Job: drive a toy aircraft's rotor gear from a small brushed motor, at a reduction of at least 5.5.

Measure heights from the motor's end face. Its 1 mm shaft ends 6.0 mm up and has a knurl 1.08 mm across. The gear is acetal, with 47 teeth of module 0.4, 20° pressure angle, profile shift −0.3 and 19.4 mm outside diameter. Its axis is 11.08 mm away, and its teeth lie between 2.5 and 4.55 mm up, end play included. On assembly, the pinion passes through a 5 mm hole with the motor.

Torque is at most 1.2 mN m, speed up to 28,800 rpm. It runs without grease, in damp air. We need 400,000 a year.

With 47 teeth on the gear, nine teeth here give only 5.2 to 1, so I take eight, the most that meets the reduction: 5.875 to 1. Eight teeth undercut badly at the standard profile. The centre distance has room for a shift of +0.45, which thickens their roots and leaves 0.02 mm of extra centre distance. I stop the tips at 4.2 mm, and that clears the 5 mm hole.

The load is small: 1.2 mN m at a 1.6 mm pitch radius is 0.75 N. Dry running matters more, so I pair nylon with the acetal gear. The piece is injection moulded with teeth and bore in the same half of the mould, so that they run true.

The bore is 0.96 mm, 0.12 under the knurl, with a lead-in at the motor's end. About 0.7 mm of nylon remains between knurl and tooth root. The teeth are 3.7 mm long and cover the gear's face wherever the rotor floats. Below them is a plain 2.4 mm collar.

The model, in build123d:

```python
"""Pinion. z = 0 is the collar's lower end, 1.5 mm above the motor's end face; the top is flush with the shaft's end."""

import math
from build123d import *

DRAFT = 0.75
MODULE = 0.4
PINION_TEETH = 8
PINION_SHIFT = 0.45
BACKLASH = 0.08
PINION_D = 4.2
PINION_H = 4.5
PINION_BORE = 0.96
UP = (Align.CENTER, Align.CENTER, Align.MIN)
CUT = Mode.SUBTRACT


def boss(d, root, tip, mode=Mode.ADD, draft=DRAFT):
    """A drafted boss, pin or hole along z, d across at its tip."""
    radii = (d / 2 + abs(tip - root) * math.tan(math.radians(draft)), d / 2)
    with Locations((0, 0, min(root, tip))):
        if draft:
            Cone(*(radii if tip > root else radii[::-1]), abs(tip - root), align=UP, mode=mode)
        else:
            Cylinder(d / 2, abs(tip - root), align=UP, mode=mode)


def bore(d, z0, z1):
    boss(d, z0, z1, CUT, 0)


def toothed(teeth, shift, outside):
    """The outline of an involute spur wheel, a tooth on +x."""
    pressure, pitch = math.radians(20), MODULE * teeth / 2
    base, root = pitch * math.cos(pressure), pitch - MODULE * (1.25 - shift)

    def half(r):
        roll = math.acos(min(base / r, 1))
        return (math.pi / 2 + 2 * shift * math.tan(pressure) - BACKLASH / 2 / MODULE) / teeth + math.tan(pressure) - pressure - math.tan(roll) + roll

    def at(r, turn):
        return Vector(r * math.cos(turn), r * math.sin(turn))

    start, tip, edges = max(base, root), outside / 2, []
    for k in range(teeth):
        mid, step = 2 * math.pi * k / teeth, 2 * math.pi / teeth
        for s in (-1, 1):
            edges.append(Edge.make_three_point_arc(*(at(r, mid + s * half(r)) for r in (start, (start + tip) / 2, tip))))
            if root < start:
                edges.append(Edge.make_line(at(root, mid + s * half(start)), at(start, mid + s * half(start))))
        edges.append(Edge.make_line(at(tip, mid - half(tip)), at(tip, mid + half(tip))))
        edges.append(Edge.make_line(at(root, mid + half(start)), at(root, mid + step - half(start))))
    return Face(Wire(edges))


collar = 0.8
with BuildPart() as pinion:
    extrude(toothed(PINION_TEETH, PINION_SHIFT, PINION_D).moved(Pos(0, 0, collar)), PINION_H - collar, (0, 0, 1))
    boss(2.4, 0, collar, draft=0)
    bore(PINION_BORE, 0, PINION_H)
    boss(PINION_BORE, 0, 0.3, CUT, 30)

result = pinion.part
```
